Motor-side half of the oil-filled gearbox that tilts a robot's arm; 400 a year. Origin: output axis at the motor's face; y up, z toward the lid, which joins at z = 102.

Seats, with centre and floor: output bearing 140, (0, 0), z = 4, with a 120 × 12 seal behind; pinion sleeve 72, (−28.9, −167.0), z = 6; middle bearing 47, (−68.2, −261.3), z = 13. Wheels on those axes: 294, 174 and 123 across. The pinion sleeve is eccentric by 0.5: the pinion's own axis stands at (−29.4, −166.9), and turning the sleeve sets its mesh with the output wheel.

Motor at (−135, −290): spigot 130, four M10 on 165, the first at 68°. The turntable takes six M16 at y = −418, x = −117 to 23, with 22 mm sleeves round the outer two. A strap's M8 lands at (148, −105), an 8 mm zeroing pin at (100, 0).

Peak torque 3,670 N m; 40 K of warming. It needs a lifting point.

Steel gears want a housing that grows with them. Over the 169.5 mm between output and pinion, aluminium would gain about 0.08 mm on steel in 40 K; cast iron stays close. Iron also lets a sand casting form the oil room, bosses and mounting bar in one piece at 400 a year.

The outline is a belt round the three wheels and the screw row, about 437 × 638 mm, with 10 mm walls. The floor is 18 mm, thickened to 28 round the output bearing and under the gear shafts, where the seats need depth.

The lower end is a solid bar for the six M16. Alone, the two sleeves would take 3,670 / 0.14 = 26 kN each at peak torque. Their seats are too thin to trust with that: the rounded corners leave under 4 mm of iron outside them, and under 1 mm at the mouth. So the sleeves only locate, and friction carries the torque. The screws' distances from the middle of their row add up to 0.252 m; of class 12.9 and tightened to 120 kN each, on dry, bare faces, they hold 0.15 × 120 × 0.252 = 4.5 kN m.

The joint face and all bearing seats are cut in one set-up, which keeps the centres of the second and last meshes true. The motor's spigot seat opens on the other face, so it is bored from there, located from those bearing seats. Ten M8 screws, a dowel and a diamond pin hold the lid. An M12 thread on top takes a lifting eye.

CAD program (FreeCAD, mm):

```python
"""Near gear housing."""

import math
import FreeCAD as App
import Part
from FreeCAD import Vector

SHOULDER_X, SHOULDER_Z = -200, 720  # the output axis, from the robot's upright axis and the floor
DRAFT = 1.5
STOCK = 2
SHIM = 0.5
JOINT_PIN = (10, 24)
PIN_COLLAR = (13, 2)  # in iron, which bears only a light press, a diamond pin is shut in by its collar
PITCH = {8: 1.25, 10: 1.5, 12: 1.75}
CLEAR = {16: 17.5}
AXIS = [(0, 0)]
ZERO_PIN = 8
Z = Vector(0, 0, 1)


def polar(radius, angle, centre=(0, 0)):
    return centre[0] + radius * math.cos(math.radians(angle)), centre[1] + radius * math.sin(math.radians(angle))


def circle_of(count, diameter, first=0, centre=(0, 0)):
    return [polar(diameter / 2, first + 360 * k / count, centre) for k in range(count)]


def heading(a, b):
    return math.degrees(math.atan2(b[1] - a[1], b[0] - a[0]))


# Outside diameters
OUTPUT_BEARING = 140
MIDDLE_BEARING = 47
SEAL = 120
FIRST, SECOND, THIRD = (1.5, 17, 80), (2, 17, 85), (3, 17, 96)  # module, pinion, wheel
FLOOR_TOP, SPLIT = 28, 102  # the housing's bearing pad, and its joint with the lid
OUTPUT_CUPS = (4, 129)
PINION_CUPS = (10, 122)
MIDDLE_SEATS = (13, 119)
SEAL_LIP, SEAL_BOSS = 108, 84
ECCENTRIC_D, ECCENTRIC_FLOOR, ECCENTRICITY = 72, 4, 0.5
ECCENTRIC_SEATS = (PINION_CUPS[0] - ECCENTRIC_FLOOR, PINION_CUPS[1] + SHIM + ECCENTRIC_FLOOR)
MOTOR_SPIGOT = 130
MOTOR_BOLTS = 165


def centres(stage):
    module, pinion, wheel = stage
    return module * (pinion + wheel) / 2


def train(pinion_angle, motor, side):
    """Where the three shafts stand round the output wheel, and the motor's bolts; the middle shaft lies to that side of the line from motor to pinion shaft."""
    pinion = polar(centres(THIRD), pinion_angle)
    span = math.dist(motor, pinion)
    swing = math.degrees(math.acos((centres(FIRST) ** 2 + span ** 2 - centres(SECOND) ** 2) / (2 * centres(FIRST) * span)))
    turn = heading(motor, pinion) + side * swing
    return pinion, polar(centres(FIRST), turn, motor), motor, circle_of(4, MOTOR_BOLTS, turn + 45, motor)


def eccentric_seat(pinion):
    """The centre of a sleeve's seat: beside the line of centres, so that the sleeve sets it both ways."""
    return polar(ECCENTRICITY, heading((0, 0), pinion) + 90, pinion)


SHOULDER_ZERO = [(100, 0)]
BOX_WALL = 10
BOX_FLOOR = 18
BOX = [(0, 0, 200), (-137, -125, 100), (-177, -315, 60), (-105, -388, 50), (10, -388, 50), (115, -205, 75)]
RIM_SCREWS = [*(polar(183, a) for a in (10, 50, 115, 155)), (-219, -120), (-220, -230), (-208, -345), (95, -322), (172, -205), (177, -100)]
RIM_DOWELS = [polar(183, 135), (135, -265)]
MOUNT_Y = -418
MOUNT_SCREWS, MOUNT_SLEEVE = [(-117 + 28 * k, MOUNT_Y) for k in range(6)], (17, 22, 24)  # hardened sleeves round the outer two locate the gearbox
MOUNT_DOWELS = MOUNT_SCREWS[::5]
EYE_ANGLE = 80
EYE_SEAT = 196
EYE_Z = 44
EYE_BOSS = polar(183, EYE_ANGLE)
BAND_Z = 615
BAND_SCREW_X = -52


def hull(circles, z, grow=0):
    """The outline that a belt takes round circles (x, y, r), at height z."""
    ring = []
    for k in range(720):
        x, y = polar(1, k / 2 + 0.1)
        outermost = max(circles, key=lambda c: c[0] * x + c[1] * y + c[2])
        if outermost not in ring[-1:]:
            ring.append(outermost)
    ring = ring[:-1] if ring[0] == ring[-1] else ring
    pairs = list(zip(ring, ring[1:] + ring[:1]))
    normals = [heading(a, b) - math.degrees(math.acos((a[2] - b[2]) / math.dist(a[:2], b[:2]))) for a, b in pairs]
    edges = []
    for k, (a, b) in enumerate(pairs):
        start, end = normals[k - 1], normals[k - 1] + (normals[k] - normals[k - 1]) % 360
        arc = [Vector(*polar(a[2] + grow, t, a), z) for t in (start, (start + end) / 2, end)]
        edges.append(Part.Arc(*arc).toShape())
        edges.append(Part.LineSegment(arc[2], Vector(*polar(b[2] + grow, end, b), z)).toShape())
    return Part.Wire(edges)


def inset(z0, z1):
    """How far a drafted wall leans in from z0 to z1."""
    return abs(z1 - z0) * math.tan(math.radians(DRAFT))


def rounded(solid, edge, z):
    return solid.makeFillet(edge, [e for e in solid.Edges if abs(e.CenterOfMass.z - z) < 1e-3])


def drafted(circles, z0, z1, edge, grow=0):
    """The hull at z0, narrowing toward z1, where its edge is rounded."""
    solid = Part.makeLoft([hull(circles, z0, grow), hull(circles, z1, grow - inset(z0, z1))], True, True)
    return rounded(solid, edge, z1)


def boss(radius, z0, z1, edge=0, centre=(0, 0)):
    """A round boss, narrowing toward z1."""
    solid = Part.makeCone(radius, radius - inset(z0, z1), abs(z1 - z0), Vector(*centre, z0), Z * math.copysign(1, z1 - z0))
    return rounded(solid, edge, z1) if edge else solid


def ledge(y, z0, z1):
    """Raised floor across the box, from its far end up to y."""
    corners = [(-500, z0), (y, z0), (y - inset(z0, z1), z1), (-500, z1), (-500, z0)]
    return Part.Face(Part.makePolygon([Vector(-300, *c) for c in corners])).extrude(Vector(600, 0, 0))


def bore(spots, d, mouth, floor, lead=0):
    """Holes from mouth to floor, with a lead-in chamfer."""
    way = math.copysign(1, floor - mouth)
    tool = Part.makeCylinder(d / 2, abs(floor - mouth) - lead, Vector(0, 0, mouth + way * lead), Z * way)
    if lead:
        tool = tool.fuse(Part.makeCone(d / 2 + lead, d / 2, lead, Vector(0, 0, mouth), Z * way))
    return [tool.translated(Vector(*spot, 0)) for spot in spots]


def tap(spots, d, mouth, floor):
    """Blind threads, drilled two and a half pitches deeper."""
    pitch = PITCH[d]
    return bore(spots, d, mouth, floor) + bore(spots, d - pitch, floor, floor + math.copysign(2.5 * pitch, floor - mouth))


def joint_pin_seats(spots, face, way):
    """Take the round dowel of a gearbox's joint, and its diamond pin with the collar sunk."""
    (d, length), (collar, thick) = JOINT_PIN, PIN_COLLAR
    tools = bore(spots[1:], collar + 1, face, face + way * thick)
    for spot, sunk in zip(spots, (0, thick)):
        tools += bore([spot], d, face + way * sunk, face + way * (length / 2 + 1), 0.5)
    return tools


def seat(spot, outside, mouth, floor):
    """A blind seat, relieved so that only the outer ring bears on its floor."""
    return bore([spot], outside, mouth, floor, 1) + bore([spot], outside - 8, floor, floor + math.copysign(1.5, floor - mouth))


def motor_seat(bolts, motor, face, way):
    """Spigot recess, shaft hole and threads of a main motor; way points from the motor into the metal."""
    return [
        *bore([motor], MOTOR_SPIGOT, face, face + 4 * way, 1),
        *bore([motor], 40, face, face + (FLOOR_TOP + 1) * way),
        *tap(bolts, 10, face, face + 17 * way),
    ]


def eye_thread(d, depth):
    """The lifting eye's thread, square to its seat."""
    outward = Vector(*polar(1, EYE_ANGLE), 0)
    mouth = outward * EYE_SEAT + Vector(0, 0, EYE_Z)
    return [
        Part.makeCylinder(d / 2, depth, mouth, outward * -1),
        Part.makeCylinder((d - PITCH[d]) / 2, 2.5 * PITCH[d], mouth - outward * depth, outward * -1),
    ]


def gear_housing_body():
    box = drafted(BOX, SPLIT + STOCK, -STOCK, 8)
    return box.fuse(boss(SEAL_BOSS, 1, -12, 3)).removeSplitter()


def gear_housing_core():
    core = drafted(BOX, SPLIT + STOCK, BOX_FLOOR, 4, -BOX_WALL)
    metal = [
        boss(120, BOX_FLOOR - 1, FLOOR_TOP, 3),
        ledge(-60, BOX_FLOOR - 1, FLOOR_TOP),
        *(boss(17, BOX_FLOOR - 1, SPLIT + 5, centre=spot) for spot in RIM_SCREWS + RIM_DOWELS),
        boss(20, BOX_FLOOR - 1, EYE_Z + 18, centre=EYE_BOSS),
        ledge(MOUNT_Y + 22, BOX_FLOOR - 1, SPLIT + 30),
    ]
    for piece in metal:
        core = core.cut(piece)
    return core.removeSplitter()


pinion, middle, motor, bolts = train(260, (-135, -290), -1)

joint_stock = Part.makeBox(3000, 3000, STOCK, Vector(-1500, -1500, SPLIT))
base_stock = Part.makeBox(3000, 3000, STOCK, Vector(-1500, -1500, -STOCK)).cut(
    Part.makeCylinder(SEAL_BOSS + 2, STOCK, Vector(0, 0, -STOCK)))
eye_stock = Part.makeBox(10, 100, EYE_Z + 17 + STOCK, Vector(EYE_SEAT, -50, -STOCK)).rotated(Vector(0, 0, 0), Z, EYE_ANGLE)

housing = gear_housing_body().cut(gear_housing_core())
for tool in [
    joint_stock,
    base_stock,
    *bore(AXIS, OUTPUT_BEARING, FLOOR_TOP, OUTPUT_CUPS[0], 1),
    *bore(AXIS, SEAL, OUTPUT_CUPS[0], -9, 1),
    *bore(AXIS, SEAL_LIP, -12, -9),
    *bore([eccentric_seat(pinion)], ECCENTRIC_D, FLOOR_TOP, ECCENTRIC_SEATS[0], 1),
    *seat(middle, MIDDLE_BEARING, FLOOR_TOP, MIDDLE_SEATS[0]),
    *motor_seat(bolts, motor, 0, 1),
    *tap(RIM_SCREWS, 8, SPLIT, SPLIT - 17),
    *joint_pin_seats(RIM_DOWELS, SPLIT, -1),
    *bore(MOUNT_SCREWS, CLEAR[16], SPLIT, -1),
    *bore(MOUNT_DOWELS, MOUNT_SLEEVE[1], 0, MOUNT_SLEEVE[2] / 2 + 1, 0.5),
    eye_stock,
    *eye_thread(12, 23),
    *bore(SHOULDER_ZERO, ZERO_PIN, 0, 13, 0.5),
    *tap([(BAND_SCREW_X - SHOULDER_X, BAND_Z - SHOULDER_Z)], 8, 0, 17),
]:
    housing = housing.cut(tool)

result = housing.removeSplitter()
Part.show(result)
```
